Each dry electronics housing of an underwater vehicle is closed at one end by this cap, against 1.0 MPa of seawater; six are needed a year, all alike. With the cap's outer face as datum, the tube, 180 outside, ends at 12; its bore is 172 for 10 mm and then narrows to 170 as far as 44, and at 18 it has six countersunk M4 holes, evenly spaced round it, and one hole for an M4 bonding screw, midway between two of them. One housing's cap carries a power converter inside, 110 x 44 with four M3 screws 100 by 28 apart, that loses 60 W and must be cooled by the sea; the cap also needs an M12 x 1.5 port for the vacuum test, an M4 earth screw inside, and a way to be drawn off squarely by hand tools.

The sea presses the cap on with 1.0 x 170² x 0.785 = 23 kN, so a flange 12 thick rests on the tube's end. The screws only locate it.

It is turned from 6061-T6, which carries heat well. Through the 12 mm floor 60 W costs about 1 K under the converter. The recess is 140 across, because the converter's corners reach radius 67. Taken as freely supported, the floor sees 1.24 x (70 / 12)² = 42 MPa, well under the yield of about 240.

Two O-rings of 3.5 cord sit in the 170 bore, at 28 and 35.5. The screw threads lie outboard of them in a wider collar of 171.8, so they need no seal, and the rings pass the tube's screw holes without being squeezed.

Two opposed slots, 4 wide, let a pair of levers draw the cap off once the vent plug is out. All inside threads are blind. Hard anodising protects the grooves. It also insulates, so the threads of the earth screw and the bonding screw, and a spot 10 across round the earth screw, are masked and stay bare.

The model, in build123d:

```python
"""Vent cap. One housing's cap carries the main converter, and passes its heat to the sea."""

import math
from build123d import *

TUBE_D = 180
SEAL_BORE = 170
MOUTH_BORE = 172
MOUTH_L = 10
CAP_T = 12
CAP_SPIGOT_L = 30
VENT_FLOOR = 12
CAP_RECESS_D = 140
CAP_SCREW_AT = 18
CAP_GROOVE_ATS = (28, 35.5)
LARGE_GROOVE_W = 4.7
LARGE_GROOVE_DEPTH = 2.8
PRY_W = 4
CAP_SCREW_DEPTH = 9.5
BOND_ANGLE = -60
VENT_V = -45
CONVERTER_V = 16
MODULES = {"Thruster driver": (64, 38, 16), "Main converter": (110, 44, 14), "Service converter": (66, 52, 22), "Contactor": (60, 44, 40),  # length, width, height
           "Fin driver": (60, 46, 16), "Computer": (110, 100, 28), "Sonar processor": (70, 52, 22), "Cable modem": (70, 46, 20),
           "Ethernet switch": (58, 48, 18), "Attitude sensor": (58, 36, 22), "Inlet fuse": (80, 40, 32)}
PITCH = {3: 0.5, 4: 0.7, 5: 0.8, 6: 1, 8: 1.25, 10: 1.5, 12: 1.75}
PORT_THREAD = 12
SIDES = (1, -1)


def sin(degrees):
    return math.sin(math.radians(degrees))


def cos(degrees):
    return math.cos(math.radians(degrees))


def tan(degrees):
    return math.tan(math.radians(degrees))


def facing(at, normal):
    """A place on a face: its z is the face's outward normal."""
    return Plane(at, z_dir=normal).location


def outline(points, radii=None):
    """A face through corner points; radii rounds the corners that it names by index."""
    with BuildSketch() as sketch:
        Polygon(*(points if sum(a[0] * b[1] - a[1] * b[0] for a, b in zip(points, points[1:] + points[:1])) > 0 else points[::-1]), align=None)
        for index, radius in (radii or {}).items():
            fillet(sketch.vertices().sort_by_distance((*points[index], 0))[0], radius)
    return sketch.sketch


def lathe_section(profile, radii=None):
    """Half the section of a round piece, from (diameter, z) corners."""
    return Plane.XZ * outline([(d / 2, z) for d, z in profile], radii)


def drill_depth(size, depth):
    return depth + 3 * PITCH[size]


class Tapped(BasePartObject):
    """A blind metric thread, with its core hole three pitches deeper."""

    def __init__(self, size, depth):
        core, deep = size - PITCH[size], drill_depth(size, depth)
        section = lathe_section([(0, 0), (size, 0), (size, -depth), (core, -depth), (core, -deep), (0, -deep - core / 2 / tan(59))])
        super().__init__(Solid.revolve(section.face(), 360, Axis.Z), mode=Mode.SUBTRACT)


def ring_groove(d, at, width, depth):
    """The corners of an O-ring groove in a spigot of diameter d, in rising z."""
    return [(d, at - width / 2), (d - 2 * depth, at - width / 2), (d - 2 * depth, at + width / 2), (d, at + width / 2)]


def both_ways(y, v):
    return [(side * y, up * v) for side in SIDES for up in SIDES]


CAP_END, CAP_SPIGOT_D, CAP_COLLAR_D = CAP_T + CAP_SPIGOT_L, SEAL_BORE - 0.12, MOUTH_BORE - 0.2  # 170 H8/e8
CAP_COLLAR = [(CAP_COLLAR_D, CAP_T), (CAP_COLLAR_D, CAP_T + MOUTH_L - 1), (CAP_SPIGOT_D, CAP_T + MOUTH_L)]


def radial_places(d, z, angles=range(30, 390, 60)):
    return [facing((d / 2 * cos(a), d / 2 * sin(a), z), (cos(a), sin(a), 0)) for a in angles]


CAP_SCREW_HOLES = radial_places(CAP_COLLAR_D, CAP_SCREW_AT)
PRY_Y = MOUTH_BORE / 2
VENT_EARTH_HOLE, (VENT_BOND_HOLE,) = Pos(20, -28, VENT_FLOOR), radial_places(CAP_COLLAR_D, CAP_SCREW_AT, [-BOND_ANGLE])
VENT_PORT = facing((-VENT_V, 0, 0), (0, 0, -1))
CONVERTER_PLACE = Pos(-CONVERTER_V, 0, VENT_FLOOR) * Rot(0, 0, 90)


def ears(name):
    """Where a bought unit's screws are: two on a diagonal, or four in a long one."""
    length, width, _ = MODULES[name]
    return both_ways(length / 2 - 5, width / 2 - 8) if length > 100 else [(way * (length / 2 - 5), way * (width / 2 - 8)) for way in SIDES]


CONVERTER_HOLES = [CONVERTER_PLACE * Pos(*ear) for ear in ears("Main converter")]


def end_cap(floor):
    """With the vent plug out, two levers in the opposed slots draw it squarely off its O-rings."""
    grooves = [corner for at in CAP_GROOVE_ATS for corner in ring_groove(CAP_SPIGOT_D, at, LARGE_GROOVE_W, LARGE_GROOVE_DEPTH - 0.06)]
    with BuildPart() as cap:
        revolve(lathe_section([(0, 0), (TUBE_D - 2, 0), (TUBE_D, 1), (TUBE_D, CAP_T), *CAP_COLLAR, *grooves, (CAP_SPIGOT_D, CAP_END - 2), (CAP_SPIGOT_D - 1.5, CAP_END),
                               (CAP_RECESS_D, CAP_END), (CAP_RECESS_D, floor), (0, floor)]), Axis.Z)
        with Locations(*CAP_SCREW_HOLES):
            Tapped(4, CAP_SCREW_DEPTH)
        with Locations(*[(0, side * (PRY_Y + 5), CAP_T - PRY_W / 2) for side in SIDES]):
            Box(TUBE_D, 10, PRY_W, mode=Mode.SUBTRACT)
    return cap.part


with BuildPart() as cap:
    add(end_cap(VENT_FLOOR))
    with Locations(VENT_PORT):
        Hole(PORT_THREAD / 2, VENT_FLOOR)
    with Locations(*CONVERTER_HOLES):
        Tapped(3, 6)
    with Locations(VENT_EARTH_HOLE):
        Tapped(4, 6.5)
    with Locations(VENT_BOND_HOLE):
        Tapped(4, CAP_SCREW_DEPTH)

result = cap.part
```
